Please design the lid that closes the coolant room of a copper cold plate.

Measure from the centre of the face where it seats on the base, z up. The base has a raised pilot, 34.52 x 61.92 mm with 2.96 mm corners, 0.5 mm high. On it stand fins over 33.8 x 42 mm, with tips at z = 2.5. The lid must seal round the pilot and hold to the fin tips, since coolant at 6 bar (15 bar in the proof test) pushes it up.

A frame surrounds it with a window of 41.4 x 68.4 mm, corners 5.2 mm. Two round copper collars, 15.5 mm across, sit on top at (-8, 25) and (8, -25). Through each comes a fitting's oblong spigot, 9.92 mm across the plate and 7.92 mm along it, with 2.56 mm corners, and the fitting must not turn. A hose can pull a fitting with 100 N, 21 mm from its axis. Quantity: 2,000 a year.

The lid has to seal, hold down on the fins and aim two fittings. It is copper like the base, so both expand alike in the brazing furnace, and it is milled in two set-ups.

Outside it is 41 x 68 x 4 mm, which leaves 0.2 mm to the frame's window. The room inside is 34.6 x 62 mm and 2.5 mm deep: 0.04 mm of braze gap round the pilot, and a roof that meets the fin tips. The rim left for brazing is 3 mm wide at the ends and 3.2 mm at the sides.

The roof is 1.5 mm thick and unsupported only over the 10 mm beyond the fins. Seats 16.3 mm across and 0.3 mm deep take the collars and thin it to 1.2 mm: 0.5 × 1.5 × (10/1.2)² = 52 MPa at proof pressure. Brazed copper yields at about 70, so this is proof tested, as is the pull on the fittings. Oblong sockets of 10 x 8 mm keep the fittings from turning.

CAD program (CadQuery, mm):

```python
"""Cover."""

import cadquery as cq

PILOT_H = 0.5
FIN_T = 0.2
FIN_PITCH = 0.6
FIN_H = 2
FINS = 57
ROOM_W, ROOM_L, ROOM_R, ROOM_H = (FINS + 1) * FIN_PITCH - FIN_T, 62, 3, PILOT_H + FIN_H
CROWN_W, CROWN_L, CROWN_R, COVER_T, CHAMFER = 41, 68, 5, 4, 0.3
PORT_X, PORT_Y = 8, 25
PORTS = [(-PORT_X, PORT_Y), (PORT_X, -PORT_Y)]
SEAM_D = 16.3
SEAM_H = 0.3
SOCKET_W = 10
SOCKET_L = 8
SOCKET_R = 2.6

room = (
    cq.Workplane("XY")
    .rect(ROOM_W, ROOM_L)
    .extrude(ROOM_H)
    .edges("|Z")
    .fillet(ROOM_R)
)
seams = (
    cq.Workplane("XY", origin=(0, 0, COVER_T))
    .pushPoints(PORTS)
    .circle(SEAM_D / 2)
    .extrude(-SEAM_H)
)
sockets = (
    cq.Workplane("XY")
    .pushPoints(PORTS)
    .rect(SOCKET_W, SOCKET_L)
    .extrude(COVER_T)
    .edges("|Z")
    .fillet(SOCKET_R)
)

cover = (
    cq.Workplane("XY")
    .rect(CROWN_W, CROWN_L)
    .extrude(COVER_T)
    .edges("|Z")
    .fillet(CROWN_R)
    .faces(">Z")
    .edges()
    .chamfer(CHAMFER)
    .cut(room)
    .cut(seams)
    .cut(sockets)
)

result = cover
```
